- Presses a polycarbonate tape reel on to its motor's rotor without crushing or cracking the plastic under the screws.
- Datum: the rotor's face, z 0, on its axis. The reel's floor is 1.5 thick and lies at the bottom of a recess 21.4 across.
- Three M2 x 5 pan head screws, heads 4 across, stand on a radius of 7, equally spaced. They need at least 2.5 mm of thread in the rotor.
- A 3 mm spigot on the rotor ends at z 2.0.
- Friction between reel and rotor carries 60 mNm, at up to 2,400 rpm in both directions.
- Dry air beside open tape: no loose flakes or chips.
- Yearly need: 10,000.

The screws' small heads are the problem. Through 2.3 mm holes, three of them bear on only 25 mm2 of polycarbonate, which creeps and lets them come loose. A plain steel disc between heads and plastic spreads the same force. Its whole face is about 290 mm2, but so thin a disc bends, and most of the force stays near the heads. At 45° through 0.8 mm of steel, each head presses on a ring 5.6 across: about 60 mm2 for the three, and some 40% of the pressure.

It is 20 across, which leaves 0.7 mm to the recess's wall all round, so it drops in without touching. The screws set the thickness: 5 − 1.5 − 2.5 leaves 1.0 mm at most. I take 0.8, and 2.7 mm of thread remain in the rotor.

The centre hole is 4 and clears the 3 mm spigot, which stands 0.5 above the reel's floor. The three screw holes are 2.3.

Galvanised sheet, DX51D, needs no plating or paint. A compound die cuts outline and holes in one stroke, so they stay concentric and the spinning disc is balanced. It leaves burrs, which could break off beside the tape, so the discs are then tumbled and washed.

The part in CadQuery (millimetres):

```python
"""Hub clamp. It spreads the screws' load over the reel's floor.

Here z 0 is its underside, which lies 1.5 above the rotor's face.
"""

import cadquery as cq

HUB_BOLT_R = 7
CLAMP_D, CLAMP_T = 20, 0.8

result = (
    cq.Workplane("XY")
    .circle(CLAMP_D / 2)
    .circle(4 / 2)
    .extrude(CLAMP_T)
    .faces(">Z")
    .workplane(origin=(0, 0, CLAMP_T))
    .polarArray(HUB_BOLT_R, -90, 360, 3)
    .hole(2.3)
)
```
